In a pipette's nose, an O-ring stands in a gland and the piston slides through it. If the ring moves with the piston, the volume is wrong. This small part passes the return spring's force to the ring and holds it down.

Heights are from the gland's floor. The ring has a 1.5 mm cord and lies on the floor. The gland is 11.9 mm in diameter up to 3.0 mm, then widens to a 12.4 mm guide at 3.4 mm. The spring comes down from above, 10.4 mm inside and 11.8 mm outside, with 4.7 to 7.6 N.

The polished piston is 9.26 mm in diameter and slides 19.3 mm. It is put in from above, and its 8.5 mm end can arrive 1 mm off centre.

All of this comes apart for cleaning and stands 121 °C steam for 20 minutes. Sample vapour and silicone grease are present. Make 50,000 a year.

The spring's force must reach the ring and nothing else. A nose 11.8 mm in diameter and 2 mm long goes down into the gland and rests on the ring. The 12.2 mm head above it then stays 0.26 mm above the slope where the gland widens. If the head landed there, the ring would be free to move.

I mould the bush in PVDF, which stands the steam and is softer than the polished steel.

The bore is 9.36 mm. With 0.05 mm a side at both piston and gland, the bush keeps the ring central. Its end face has a flat 0.6 mm wide over the middle of the cord, with a 0.3 mm chamfer on each side.

The spring sits on the head. Inside it, the bore opens to 10.56 mm over the top 1 mm, which catches a piston end up to 1 mm off centre. A flat on one side keeps the gate mark clear of the guide.

The model, in CadQuery:

```python
"""Seal bush, nose down. Z = 0 is the nose's end face, which rests on the ring 1.5 mm above the gland's floor."""

import cadquery as cq

CLOSE = 0.05
PISTON_D = 9.26
GLAND_D = 11.9
BUSH_D = 12.2
BUSH_H = 3
BUSH_FLAT_X = 5.7


def section(*points):
    """A closed outline in the XZ plane, to revolve or extrude."""
    return cq.Workplane("XZ").polyline(points).close()


bore, nose, head = PISTON_D / 2 + CLOSE, GLAND_D / 2 - CLOSE, BUSH_H - 1
bush = section((bore, 0.3), (bore + 0.3, 0), (nose - 0.3, 0), (nose, 0.3), (nose, head), (BUSH_D / 2, head), (BUSH_D / 2, BUSH_H),
               (bore + 0.6, BUSH_H), (bore, head)).revolve(360, (0, 0, 0), (0, 1, 0))
bush = bush.cut(
    cq.Workplane("YZ").workplane(offset=BUSH_FLAT_X).rect(2 * BUSH_D, 4 * BUSH_H).extrude(BUSH_D)
)  # a flat, so that the gate's vestige clears the guide

result = bush
```
